Four quadcopter arms, 16 mm wide and at 45 degrees to the nose, are clamped from above by this plate, with M3 screws that come up from below at 21.6 and 42.5 mm from the centre and must find their thread here; each arm lifts with 16 N at 195 mm. With x toward the tail, it carries M3 posts at (-31, ±12.5), (31, ±15) and (61.5, ±13.5), and a video transmitter with M2 holes on a 20 mm square around x 44.5, which must shed 4 W into it. A 24 mm strap crosses its middle, two battery leads 5.3 mm thick descend side by side past its tail from x 62 on, the space ahead of x -36 and within 23 mm of the centre line belongs to a radio receiver, and 200 are needed a year.

Besides clamping, this plate is nut carrier and heat sink, so it is metal: 2 mm 6061-T6 sheet, drilled, routed and anodised. The sheet is soft enough for self-clinching M3 nuts, which sit in eight 4.2 mm holes. They go in from above, so the screws pull them tighter into the plate. The inner nuts leave 24.2 mm between them for the strap.

Lobes cover the arms out to 50 mm. The nose stops at x -35.5 for the receiver. Toward the tail the plate runs on to x 65.5, 35 mm wide, to carry the transmitter and the last two posts. No window lies under the transmitter, so a thermal pad finds full metal there.

A notch 17 mm wide between the tail posts lets both battery leads start to dip before the plate ends. Two windows and the centre hole lighten the middle.

The part in build123d (millimetres):

```python
"""Clamp plate."""

import math
from build123d import *

ARM_ANGLES = (45, 135, 315, 225)  # rotors 1 to 4: rear right, front right, rear left, front left
LOWER_T = 2
M2_CLEAR, M3_CLEAR = 2.2, 3.2
STACK = 30.5  # standard flight stack pattern
STACK_S = STACK / math.sqrt(2)
ARM_SCREW_S = 42.5
LOBE_S, LOBE_HALF, LOBE_R = 50, 7.5, 7
WAIST_Y, WAIST_R, NOTCH_R = 22, 8, 1.5
LOWER_HALF = 17.5
CLAMP_WINDOWS, LOWER_WINDOW_R = ((-23, 14, 14), (20, 12, 12)), 4
CLAMP_NOSE_X = -35.5
CLAMP_SHOULDER_Y = 19.5
CLAMP_TAIL = [(37, CLAMP_SHOULDER_Y, 4), (41, LOWER_HALF, 6), (65.5, LOWER_HALF, 3.5), (65.5, 8.5, 3.5), (58, 8.5, 3)]
CENTRE_HOLE_D = 10
PRESS_NUT_SHANK_D = 4.2
FRONT_POST = (-31, 12.5)
REAR_POST = (31, 15)
TAIL_POST = (61.5, 13.5)
VTX_X = 44.5
VTX_PITCH = 20
UP = (0, 0, 1)


def contour(corners, plane=Plane.XY):
    """A polygon whose corners (x, y, radius) are rounded."""
    with BuildSketch() as shape:
        Polygon(*[corner[:2] for corner in corners], align=None)
        for x, y, radius in corners:
            if radius:
                fillet(shape.vertices().sort_by_distance((x, y, 0))[0], radius)
    return plane * shape.sketch


def mirrored(corners):
    return [(x, -y, radius) for x, y, radius in reversed(corners)]


def both_sides(corners):
    return mirrored(corners)[::-1] + corners[::-1]


def pair(*spots):
    return [(x, side * y) for x, y in spots for side in (1, -1)]


def on_arm(angle, s, t=0):
    a = math.radians(angle)
    return s * math.cos(a) - t * math.sin(a), s * math.sin(a) + t * math.cos(a)


def on_arms(s):
    return [on_arm(angle, s) for angle in ARM_ANGLES]


def lobes(front_y, rear_y):
    """One side of a lower plate, from the notch ahead of the front arm to the notch behind the rear arm."""
    shift = LOBE_HALF * math.sqrt(2)
    rear, front = ARM_ANGLES[:2]
    return [
        (-front_y - shift, front_y, NOTCH_R),
        *[(*on_arm(front, LOBE_S, t), LOBE_R) for t in (LOBE_HALF, -LOBE_HALF)],
        (shift - WAIST_Y, WAIST_Y, WAIST_R), (WAIST_Y - shift, WAIST_Y, WAIST_R),
        *[(*on_arm(rear, LOBE_S, t), LOBE_R) for t in (LOBE_HALF, -LOBE_HALF)],
        (rear_y + shift, rear_y, NOTCH_R),
    ]


def lower_windows(windows):
    with BuildSketch() as openings:
        for x, length, width in windows:
            with Locations((x, 0)):
                RectangleRounded(length, width, LOWER_WINDOW_R)
    return openings.sketch


def vtx_holes():
    return pair((VTX_X - VTX_PITCH / 2, VTX_PITCH / 2), (VTX_X + VTX_PITCH / 2, VTX_PITCH / 2))


with BuildPart() as plate:
    extrude(contour(both_sides([(CLAMP_NOSE_X, LOWER_HALF, 2.5), *lobes(LOWER_HALF, CLAMP_SHOULDER_Y), *CLAMP_TAIL])), LOWER_T, dir=UP)
    extrude(lower_windows(CLAMP_WINDOWS), LOWER_T, mode=Mode.SUBTRACT)
    Hole(CENTRE_HOLE_D / 2)
    with Locations(*on_arms(STACK_S), *on_arms(ARM_SCREW_S)):
        Hole(PRESS_NUT_SHANK_D / 2)
    with Locations(*pair(FRONT_POST, REAR_POST, TAIL_POST)):
        Hole(M3_CLEAR / 2)
    with Locations(*vtx_holes()):
        Hole(M2_CLEAR / 2)

result = plate.part
```
